An air cylinder's barrel needs its rear end closed, and the closure also carries the cushion that stops the piston. All positions are from the barrel's rear face.
- The barrel has a 32 mm bore, open at the front. At 2 mm it steps in to a 30 mm opening, which is flared to 31 mm over its last 0.5 mm.
- The closure can only be put in from the front.
- Drive air enters through the bore wall between 6 and 9 mm and must not be shut off.
- The cushion is an elastic ring, 23.9 mm across and 2.5 mm high, with a bead at its base 24.7 mm across and 0.75 mm thick. Its top must stand at 7.5 mm.
- Pressure is up to 1 MPa, and the piston's blow is 2.2 kN, both rearward.
- It must be airtight.
- 3,000 a year.

Both loads push rearward, so the step in the barrel can carry them and no fastener is needed. The piece is a plain disc, turned from 6061-T6 bar and anodised.

Its 31.9 mm body slides down the bore and bears on the step. A spigot 1 mm long and 30.04 mm across presses into the opening with 0.04 mm of interference, which holds the closure while there is no air. With the shoulder's 0.1 mm chamfer the bearing ring runs from 30 to 31.7 mm, or 82 mm², and 2.2 kN makes 27 MPa. Air at 1 MPa over the whole bore adds 0.8 kN, so with both at once it is 36.5 MPa at most.

The disc is 5.5 mm thick and ends at 6.5 mm, so most of the air inlet stays open. A groove 2 mm wide, with its root 1.2 mm from the bore wall, squeezes a 1.5 mm O-ring by 0.3 mm.

The cushion sits in a recess 24 mm across and 1.5 mm deep. An undercut of 24.8 mm at its floor catches the bead, so the ring snaps in without glue.

The model, in CadQuery:

```python
"""Rear closure. Goes down the bore; its spigot is pressed into the lip, and its shoulder bears on it.

z = 0 is the spigot's rear end, 1 mm ahead of the barrel's rear face; +Z is toward the barrel's front.
"""

import cadquery as cq

BORE = 32
EDGE = 0.2  # broken edge
LEAD = 0.5  # lead-in for seals and spigots
SPIGOT_PLAY = 0.1  # off the diameter of a spigot, with room for the anodising
PRESS = 0.04  # interference of a press fit
REAR_RECESS_D, REAR_RECESS_DEPTH = 31, 1
LIP_D, LIP_T = REAR_RECESS_D - 2 * LEAD, 2  # machined shoulder on which the air and the piston press the closure
CLOSURE_T, CLOSURE_LAND = 5.5, 1.7
GLAND_W = 2
GLAND_DEPTH = 1.2
BUMPER_D = 24
BUMPER_BORE = 18
BUMPER_SEAT_DEPTH = 1.5
BUMPER_BEAD_D, BUMPER_BEAD_T = 24.8, 0.8
CLOSURE_SHOULDER = LIP_T - REAR_RECESS_DEPTH
CLOSURE_GLAND = (BORE - 2 * GLAND_DEPTH, CLOSURE_SHOULDER + CLOSURE_LAND, GLAND_W)
CLOSURE_BEAD_GROOVE = (BUMPER_BEAD_D, CLOSURE_T - BUMPER_SEAT_DEPTH, BUMPER_BEAD_T)


def step(d, z0, z1, rear=0.0, front=0.0):
    """One diameter of a contour from z0 to z1, chamfered at either end; a bore's chamfers are negative."""
    start = [(d - 2 * rear, z0), (d, z0 + abs(rear))] if rear else [(d, z0)]
    end = [(d, z1 - abs(front)), (d - 2 * front, z1)] if front else [(d, z1)]
    return start + end


CLOSURE_OUTSIDE = (step(LIP_D + PRESS, 0, CLOSURE_SHOULDER, rear=EDGE)
                   + step(BORE - SPIGOT_PLAY, CLOSURE_SHOULDER, CLOSURE_T, EDGE / 2, EDGE))
CLOSURE_INSIDE = step(BUMPER_D, CLOSURE_T - BUMPER_SEAT_DEPTH, CLOSURE_T, front=-EDGE)


def section(points):
    """A closed half section through (diameter, z) points."""
    return cq.Workplane("XZ").polyline([(d / 2, z) for d, z in points]).close()


def contour(points):
    """The half section between a turned contour and the axis."""
    return section([(0, points[0][1]), *points, (0, points[-1][1])])


def groove(root, z, width, open_to):
    """The half section of a groove, from its root to the diameter that it opens to."""
    return section([(root, z), (open_to, z), (open_to, z + width), (root, z + width)])


AXIS = (0, 0, 0), (0, 1, 0)  # the part's axis, in the half section's plane

closure = (
    contour(CLOSURE_OUTSIDE).revolve(360, *AXIS)
    .cut(contour(CLOSURE_INSIDE).revolve(360, *AXIS))
    .cut(groove(*CLOSURE_GLAND, BORE).revolve(360, *AXIS))
    .cut(groove(*CLOSURE_BEAD_GROOVE, BUMPER_BORE).revolve(360, *AXIS))
)

result = closure
```
